Link between upper arm and forearm on a humanoid's right arm. z is measured up from the shoulder centre along the arm's axis, x outward, y rearward.

Above, the link turns about the arm's axis on a bearing 40 x 52 x 7, z −160 to −167. A 30 mm spindle ends at z −167.5 and drives it, with six M4 x 60 screws on a 21 circle from below and three 4 mm dowels on 21.6.

Below, the elbow axis runs sideways at y −10, z −264. The elbow drive is 66 x 50, with its mounting face at x −30, output inward, pilot 45 and six M3 on 53. The forearm's cheeks begin at x ±38. Its outer one turns on a shoulder screw with an M6 end, held by a nut.

Cover screws: M3 at x ±35, z −183 and −209. Cable clip: M3 from below at x −14, y 8. Both axes peak at 39 N m. We need 20 a year.

The drive hangs below a bearing, which makes an upside-down U: a plate on top and two cheeks that reach down past the elbow. It is one piece of 6061, milled and anodised.

The plate is 13 thick. The bearing takes 7 of that and the spindle's end 0.5 more, so 5.5 mm remain under the spindle for screws and dowels. At 39 N m each dowel presses with 39 / (3 × 0.0108) = 1.2 kN on 4 × 5.5 mm, or 55 MPa.

The cheeks are 5 thick and 60 apart, which leaves 10 mm behind the drive for plug and nut. They end at x ±35, 3 mm short of the forearm. The inner one takes the elbow's whole reaction: 39,000 / (5 × 40² / 6) = 29 MPa. 7075 would gain nothing here.

Round ends of 31.5 radius surround the elbow axis, 10 mm ahead of the middle of the 40 mm wide strips. The outer cheek has a plain 6.1 hole, where the nut clamps the pivot.

The part in build123d (millimetres):

```python
"""Right elbow frame. It is drawn as the left one, with x outward, and mirrored at the end, so the finished part's outer side lies at -x."""

import math
from functools import cache
from build123d import *

UPPER_ARM = 264
ELBOW_AHEAD = 10  # the elbow's axis lies ahead of the arm's
MESH_EFFICIENCY = 0.96  # of one planetary stage
PILOT_H = 2  # least height of a housing's spigot (this drive's is 5.4), and depth of an output's recess in its link
FLANGE_T = 5
ENCODER_WALL = 1.5
COIL_GAP = 2
HUB_GAP = 1
LINER_SUNK = 0.3
FIRST_FACE, FIRST_PIN_L = 4, 8  # the first stage of the small drive
SHIELD_LIP = 0.6
HOLDER = (13, 2.5)
BOARD_T = 1.6
PLANET_ANGLES = (90, 210, 330)
TIGHT = 0.02  # a hole that takes a pin or a drawn cup is so much smaller
BONDED = 0.02  # play in a seat that takes retaining compound
LEAD_IN = 0.4
PITCH = {2: 0.4, 2.5: 0.45, 3: 0.5, 4: 0.7, 5: 0.8, 6: 1, 8: 1.25, 12: 1.5}  # ISO metric coarse, but fine for M12
CORE = {2: 1.6, 2.5: 2.05, 3: 2.5, 4: 3.3, 5: 4.2, 6: 5, 8: 6.8, 12: 10.5}
CLEAR = {2: 2.2, 2.5: 2.9, 3: 3.4, 4: 4.5, 5: 5.5, 6: 6.6, 8: 9}
HEAD = {2: 3.8, 2.5: 4.5, 3: 5.5, 4: 7, 5: 8.5, 6: 10, 8: 13}  # ISO 4762


class Connector:
    """A keyed socket and its plug. pins: x and hole of each pole that goes through the board."""

    def __init__(self, width, depth, nose, grip, pins=(), name=None, amps=None):
        self.width, self.depth, self.nose, self.grip, self.pins, self.name, self.amps = width, depth, nose, grip, pins, name, amps
        self.wall, self.corner = (1, 2.5) if depth > 6 else (0.6, 1)


NARROW_BUS = Connector(16, 7, 4, 5.5, [(-5.2, 1.6), (5.2, 1.6), (-1.1, 0.9), (1.1, 0.9)], "Narrow", 30)
NARROW_PHASES = Connector(13, 5, 2, 1.6, [(x, 1.6) for x in (-4, 0, 4)], amps=20)


class DriveSize:
    """The sizes of one family of drives, and the levels that follow from them."""

    stages, sun, planet, shift = 1, 12, 36, 0.35  # the profile shift is plus on the sun, minus on planets and ring
    sunk, cage, relief, planet_holes, hollow, gap_pad, clip_posts = 0, 5, 1.3, 0, 0, None, ()
    lead, strands = 1.4, 1  # a phase's PTFE leads, 0.75 mm2

    def __init__(self, **sizes):
        vars(self).update(sizes)
        self.ring = self.sun + 2 * self.planet
        self.step = 1 + self.ring / self.sun  # the ratio of one stage
        self.rated, self.peak = (math.floor(torque * (self.step * MESH_EFFICIENCY) ** self.stages) for torque in self.motor)
        self.out_z = self.plate + 1 + PILOT_H  # the output's face
        self.wall_z = -self.sunk - self.bearing[2]
        self.spigot_z = max(PILOT_H, 1.4 - self.sunk)
        self.dowel_l = FLANGE_T - 1 - self.wall_z
        self.thread = self.bearing[0] - 1
        self.nut_z = self.wall_z - self.nut[1]
        self.carrier_z = self.nut_z - 0.5
        self.plate_z = self.carrier_z - self.face - 1
        self.cage_z = self.plate_z - self.cage
        self.first_z = self.cage_z - 0.3 - FIRST_PIN_L  # the first stage's planets stand on this level
        self.shield_z = self.first_z - 0.2
        self.sun_z, self.teeth_z, self.rear_z, self.post_z = [
            (self.carrier_z - 0.3, self.plate_z + 0.3, self.cage_z, self.cage_z),
            (self.first_z + FIRST_FACE, self.shield_z, self.shield_z - SHIELD_LIP - self.rear[2], self.cage_z + self.post),
        ][self.stages - 1]  # where the sun's and the ring's teeth end, the rear bearing stands, and the carrier screws bear
        self.stack_z = self.wall_z - FLANGE_T - COIL_GAP - self.coil
        self.hub_z = self.stack_z - self.stack - self.coil - HUB_GAP
        self.rotor_z = self.hub_z - self.hub
        self.holder_z = self.rotor_z + HOLDER[1]
        self.board_z = self.rotor_z - 3.3 - BOARD_T  # also the housing's end
        self.floor_z = self.floor - self.length
        self.planet_circle = self.module * (self.sun + self.planet)
        self.sun_d, self.planet_d = self.module * (self.sun + 2 + 2 * self.shift), self.module * (self.planet + 2 - 2 * self.shift)
        self.ring_bore = round(self.module * (self.ring + 3), 1)
        self.flange_d = self.bore - 0.6
        self.can_d = self.bore - 1
        self.board_d = self.bore - 1
        self.room_d = self.bore - 4  # inside the cover
        self.cover_circle = (self.d + self.bore) / 2
        self.socket_y = self.bore / 2 - 13
        self.recess_d = self.nut[0] + 2 * ENCODER_WALL + 1
        self.lanes = [x + (k - (self.strands - 1) / 2) * (self.lead + 0.2) for x, _ in self.phases.pins for k in range(self.strands)]  # x of each phase lead
        self.lane_r = self.bore / 2 + LINER_SUNK + self.lead / 2 + 0.2
        self.notch = self.lanes[-1] + self.lead / 2 + 2.3, self.stator[0] / 2 + 1.5  # half the width of the flange's notch for the leads, and where it begins


SMALL = DriveSize(name="Small", d=66, bore=58.2, length=50, module=0.4, face=8, plate=5, pilot=45, mount=3, mount_l=12, mount_circle=53, out=4, out_circle=21, out_d=34, hollow=12, stages=2, sun=24, planet=30, shift=0,
                  bearing=(30, 42, 10), sunk=-4, nut=(35, 3, 0.5), relief=1.1, nose=(4, 8, 3), rear=(15, 21, 4), needle=(4, 8, 8), pin_l=32, cage=4, post=2.5, post_l=16, post_circle=22, post_d=7, face_bay=(27, 28, 6),
                  stator=(38, 51.4), stack=18, coil=2.5, iron=1.2, hub=2, floor=1.5, cover_l=8,
                  bus=NARROW_BUS, phases=NARROW_PHASES, phase_y=-23, sensor_at=(-19, -9), motor=(0.65, 2.1), speed=570)
ELBOW_CHEEK = 30
CHEEK_T = SMALL.plate
ARM_YAW_FACE = -112
QUILL_BEARING = (40, 52, 7)  # 6808
ELBOW_TOP, ELBOW_PLATE = -160, 13
ELBOW_SHELL_SCREWS = (-183, -209)


def polar(radius, angle):
    return radius * math.cos(math.radians(angle)), radius * math.sin(math.radians(angle))


def ring_of(diameter, count, start=0):
    """The points of a bolt circle."""
    return [polar(diameter / 2, start + 360 * k / count) for k in range(count)]


def rounded(*corners):
    """A polygon through (u, v) or (u, v, radius)."""
    with BuildSketch(mode=Mode.PRIVATE) as sketch:
        with BuildLine():
            Polyline(*[c[:2] for c in corners], close=True)
        make_face()
        for u, v, radius in (c for c in corners if len(c) > 2 and c[2]):
            fillet(sketch.vertices().sort_by_distance((u, v, 0))[0], radius)
    face = sketch.face()
    return face if face.normal_at().Z > 0 else -face


def both_sides(*corners):
    """A polygon that is symmetric about the sketch's upright, from its right half."""
    return rounded(*corners, *[(-c[0], *c[1:]) for c in reversed(corners)])


def along_x(x):
    """Sketch plane across x: u is y, v is z."""
    return Plane.YZ.offset(x)


def along_y(y):
    """Sketch plane across y: u is x, v is z; it faces forward."""
    return Plane.XZ.offset(-y)


def along_z(z):
    return Plane.XY.offset(z)


DOWN = (Align.CENTER, Align.CENTER, Align.MAX)
OVER = Rot(0, 180, 0)


def facing(origin, way, up=None):
    """A place at origin whose z points along way, and whose y points along up."""
    up = Vector(up or ((0, 1, 0) if abs(way[2]) > 0.9 else (0, 0, 1)))
    return Plane(origin, x_dir=up.cross(Vector(way)), z_dir=way).location


def spots(points, z=0, under=False):
    """Places on the level z, looking up or down."""
    return [Pos(x, y, z) * (OVER if under else Rot()) for x, y in points]


def drill(places, diameter, depth):
    with Locations(*places):
        Cylinder(diameter / 2, depth, align=DOWN, mode=Mode.SUBTRACT)


def tap(places, size, depth, through=0):
    """Tapped holes: blind ones are drilled three pitches deeper, others through the thickness given."""
    drill(places, size, depth)
    if through != depth:
        drill(places, CORE[size], through or round(depth + 3 * PITCH[size], 1))


def counterbore(places, size, thickness):
    """Holes in which cap screws lie flush."""
    drill(places, CLEAR[size], thickness)
    drill(places, HEAD[size] + 0.5, size)


def seat(places, diameter, depth):
    """Bores with a lead-in."""
    drill(places, diameter, depth)
    with Locations(*places):
        Cone(diameter / 2, diameter / 2 + LEAD_IN, LEAD_IN, align=DOWN, mode=Mode.SUBTRACT)


def slab(outline, plane, start, end, mode=Mode.ADD):
    """Extrudes an outline between two levels of along_x, along_y or along_z."""
    extrude(plane(start) * outline, amount=abs(end - start), dir=(plane(end).origin - plane(start).origin).normalized(), mode=mode)


OUT = (1, 0, 0)
IN = (-1, 0, 0)
AHEAD = (0, -1, 0)
ABOVE = (0, 0, 1)
BELOW = (0, 0, -1)


def mount_points(s):
    return ring_of(s.mount_circle, 6)


def out_points(s):
    return ring_of(s.out_circle, 6)


def planet_points(s):
    return [polar(s.planet_circle / 2, angle) for angle in PLANET_ANGLES]


def drive_seat(s, place):
    """Cuts the pilot bore and the six counterbored holes that carry a drive."""
    seat([place * OVER], s.pilot, s.plate)
    counterbore([place * spot for spot in spots(mount_points(s), s.plate)], s.mount, s.plate)


ARM_YAW_SEAT = facing((0, 0, ARM_YAW_FACE), BELOW, AHEAD)
ELBOW_AXIS = Pos(0, -ELBOW_AHEAD, -UPPER_ARM)
ELBOW_SEAT = facing((-ELBOW_CHEEK, 0, 0), IN, ABOVE)
ELBOW_PIVOT = facing((ELBOW_CHEEK + CHEEK_T, 0, 0), OUT)
ELBOW_SHELL_PLACES = [facing((side * (ELBOW_CHEEK + CHEEK_T), 0, z), (side, 0, 0)) for side in (1, -1) for z in ELBOW_SHELL_SCREWS]
SPINDLE_END = ELBOW_TOP - QUILL_BEARING[2] - 0.5
SPINDLE_DOWELS = [ARM_YAW_SEAT * spot for spot in spots(planet_points(SMALL), ARM_YAW_FACE - ELBOW_TOP + ELBOW_PLATE)]
ELBOW_CLIP = Rot(0, 0, -30) * Pos(-16, 0, ELBOW_TOP - ELBOW_PLATE) * OVER


def cheek_outline(centre, radius, far, half):
    """A round end on a strip that runs to the level far."""
    with BuildSketch(mode=Mode.PRIVATE) as cheek:
        with Locations(centre):
            Circle(radius)
        with Locations((0, (far + centre[1]) / 2)):
            Rectangle(2 * half, abs(far - centre[1]))
        fillet(cheek.vertices().filter_by(lambda v: abs(abs(v.X) - half) < 0.01 and abs(v.Y - far) > 1), 14)
    return cheek.face()


@cache
def make_left_elbow_frame():
    """A U upside down. Its plate is screwed to the spindle, and holds the bearing on which the link turns."""
    outer, under, half = ELBOW_CHEEK + CHEEK_T, ELBOW_TOP - ELBOW_PLATE, 20
    with BuildPart() as frame:
        slab(both_sides((outer, -UPPER_ARM - 35), (outer, ELBOW_TOP)), along_y, -45, 45)
        slab(both_sides((ELBOW_CHEEK, -UPPER_ARM - 40), (ELBOW_CHEEK, under, 5)), along_y, -45, 45, Mode.SUBTRACT)
        slab(cheek_outline((-ELBOW_AHEAD, -UPPER_ARM), 31.5, ELBOW_TOP, half), along_x, -outer, outer, Mode.INTERSECT)
        with BuildSketch(mode=Mode.PRIVATE) as plate:
            Circle(QUILL_BEARING[1] / 2 + 3.5)
            Rectangle(2 * outer, 2 * half)
            fillet(plate.vertices().filter_by(lambda corner: abs(corner.X) < outer - 1), 8)
        slab(plate.face(), along_z, under, ELBOW_TOP)
        seat([Pos(0, 0, ELBOW_TOP)], QUILL_BEARING[1] + BONDED, QUILL_BEARING[2])
        drill([Pos(0, 0, ELBOW_TOP)], QUILL_BEARING[1] - 3, ELBOW_TOP - SPINDLE_END)
        drill([ARM_YAW_SEAT * spot for spot in spots(out_points(SMALL), ARM_YAW_FACE - under)], CLEAR[SMALL.out], ELBOW_PLATE)
        drill(SPINDLE_DOWELS, SMALL.needle[0] - TIGHT, ELBOW_PLATE)
        tap([ELBOW_CLIP], 3, SPINDLE_END - under, SPINDLE_END - under)
        drive_seat(SMALL, ELBOW_AXIS * ELBOW_SEAT)
        drill([ELBOW_AXIS * ELBOW_PIVOT], 6.1, CHEEK_T)  # a nut clamps the pivot here
        tap(ELBOW_SHELL_PLACES, 3, CHEEK_T, CHEEK_T)
    return frame.part


result = mirror(make_left_elbow_frame(), Plane.YZ)
```
